On the back of a child's forearm cuff, three pins hold the cords that close a prosthetic hand. We need the body that guides these pins and takes their pull.

Datum: the cuff's surface under the middle pin. There the cuff is an oval of about 61 x 49 mm, tapering slightly toward the hand. The pins are 4.5 mm square and 17.5 mm long, lie along the forearm 6.5 mm apart, and have their axes 4.7 mm above the datum. A 2.2 mm tapping screw, 16 mm long with a 4 mm head, enters each from the elbow side and draws it back. The cords pull toward the hand with up to 80 N on one pin.

Two M3 screws come up through the cuff, 13.4 mm to each side and 2.6 mm below the datum, leaning 20 degrees outward. Their nuts are 5.5 mm across flats and 2.4 mm high. Sleeves slide over it, and sweat and rain reach it. 100 a year.

Three parallel square channels, closed at one end and set on a curved saddle, suit powder printing in PA12. The part is built with the channels upright, so they come out square.

Each channel is 5.0 mm, which gives the pin 0.25 mm a side and leaves 1.5 mm walls at the 6.5 mm pitch. The rear wall is 1.5 mm thick with 2.6 mm holes for the screws. At 80 N the 4 mm head bears on 7.3 mm², or 11 MPa, which nylon stands.

The body is 24.5 mm wide, 14.5 long and 8.6 high, just enough to roof the pins with 1.4 mm. An ear on each side follows the lean of its screw, with a 2.8 mm deep hexagon that keeps the nut from turning while the screw is driven from inside. The flanks run into the ears and the outer edges are rounded, so a sleeve doesn't catch on the body. The ears are 6 mm high, with the nuts' seats at 3.2 mm, so that nut and screw end lie below their tops; out of ears of 3.8 mm the nuts would stand 1.8 mm, and a sleeve could catch on them. At this height the radius between flank and ear is only 0.5 mm. The underside is cut to the cuff's own surface with 0.1 mm of play.

CAD program (CadQuery, mm):

```python
"""Tensioner housing."""

import math
import cadquery as cq

CLEAR_HOLE = 3.4
ADJUSTER_CLEAR = 2.6
NUT_AF = 5.5
CUFF_REAR, CUFF_FRONT = (3.1, 33.5, 31, -1), (114, 29.5, 22.5, -1)  # z, half width, half depth, centre y
TENSIONER_X, TENSIONER_Z, SADDLE_PLAY = -1.8, 89.5, 0.1
HOUSING_W, HOUSING_L, HOUSING_H, HOUSING_WALL = 24.5, 14.5, 8.6, 1.5
EAR_X, EAR_DROP, EAR_T, EAR_SEAT, EAR_W, EAR_LEAN, EAR_BLEND = 13.4, 2.6, 6, 3.2, 8.4, 20, 0.5
SLIDER_W = 4.5
SLIDER_PITCH = 6.5
SLIDER_UP = 4.7
SLIDER_PLAY = 0.25


def loop(points):
    steps = list(range(len(points) + 1))
    return cq.Wire.assembleEdges([cq.Edge.makeSpline(points, periodic=True, parameters=steps)])


def oval(a, b, out=0, count=24):
    """Points round an ellipse, from the palm side, set out from it by out."""
    turns = [math.pi / 2 + 2 * math.pi * k / count for k in range(count)]
    return [
        cq.Vector(a * math.cos(t), b * math.sin(t), 0)
        + cq.Vector(b * math.cos(t), a * math.sin(t), 0).normalized() * out
        for t in turns
    ]


def cuff_ring(section, out=0):
    z, a, b, y = section
    return [p + cq.Vector(0, y, z) for p in oval(a, b, out)]


def cuff_skin(out=0):
    return cq.Solid.makeLoft([loop(cuff_ring(section, out)) for section in (CUFF_REAR, CUFF_FRONT)])


def wall_of(skin):
    return max(skin.Faces(), key=lambda face: face.Area())


def seat(skin, inside, way):
    """The place where a line from inside leaves a skin: Z stands square on it, Y points toward the fingers."""
    inside, way = cq.Vector(*inside), cq.Vector(*way)
    line = cq.Edge.makeLine(inside, inside + way * 100)
    hits = [vertex.Center() for vertex in line.intersect(skin).Vertices()]
    point = max(hits, key=lambda hit: hit.dot(way))
    normal = wall_of(skin).normalAt(point)
    return cq.Location(cq.Plane(origin=point, xDir=cq.Vector(0, 0, 1).cross(normal), normal=normal))


TENSIONER = seat(cuff_skin(), (TENSIONER_X, 0, TENSIONER_Z), (0, -1, 0))
EARS = [cq.Location((side * EAR_X, 0, -EAR_DROP), (0, side * EAR_LEAN, 0)) for side in (-1, 1)]

ear_pad = (
    cq.Workplane("XY", origin=(0, 0, -3))
    .box(EAR_W, HOUSING_L - 0.6, EAR_T + 3, centered=(True, True, False))
    .edges("|Z")
    .fillet(2)
    .faces(">Z")
    .edges()
    .fillet(0.6)
)

housing = (
    cq.Workplane("XY", origin=(0, 0, -8))
    .box(HOUSING_W, HOUSING_L, HOUSING_H + 8, centered=(True, True, False))
    .edges("|Y")
    .fillet(3.5)
    .faces("|Y")
    .edges()
    .fillet(0.7)
)
for ear in EARS:
    housing = housing.union(cq.Workplane(obj=ear_pad.val().moved(ear)))

# the body's flank runs into each ear
toe_x, _, toe_z = (EARS[1] * cq.Location((0, 0, EAR_T))).toTuple()[0]
heel = (HOUSING_W / 2, toe_z + (toe_x - HOUSING_W / 2) * math.tan(math.radians(EAR_LEAN)))
blend = (
    cq.Workplane("XZ")
    .polyline([(HOUSING_W / 2 - 1, 0), (toe_x, 0), (toe_x, toe_z), heel, (HOUSING_W / 2, SLIDER_UP)])
    .close()
    .extrude(HOUSING_L / 2 - 1, both=True)
    .edges("|Y")
    .edges(cq.selectors.NearestToPointSelector((heel[0], 0, heel[1])))
    .fillet(EAR_BLEND)
)
housing = housing.union(blend).union(blend.mirror("YZ"))

housing = housing.cut(cq.Workplane(obj=cuff_skin(SADDLE_PLAY).moved(TENSIONER.inverse)))

channels = (
    cq.Workplane("XZ", origin=(0, HOUSING_WALL - HOUSING_L / 2, SLIDER_UP))
    .rarray(SLIDER_PITCH, 1, 3, 1)
    .rect(SLIDER_W + 2 * SLIDER_PLAY, SLIDER_W + 2 * SLIDER_PLAY)
    .extrude(-HOUSING_L)
)
adjuster_holes = (
    cq.Workplane("XZ", origin=(0, 0, SLIDER_UP))
    .rarray(SLIDER_PITCH, 1, 3, 1)
    .circle(ADJUSTER_CLEAR / 2)
    .extrude(HOUSING_L, both=True)
)
housing = housing.cut(channels).cut(adjuster_holes)

ear_hole = cq.Workplane("XY").circle(CLEAR_HOLE / 2).extrude(2 * HOUSING_H, both=True)
# seats that sink the nuts below the ears' tops
nut_seat = (
    cq.Workplane("XY", origin=(0, 0, EAR_SEAT))
    .polygon(6, (NUT_AF + 0.2) / math.cos(math.pi / 6))
    .extrude(HOUSING_H)
)
for ear in EARS:
    housing = housing.cut(cq.Workplane(obj=ear_hole.val().moved(ear)))
    housing = housing.cut(cq.Workplane(obj=nut_seat.val().moved(ear)))

result = housing
```
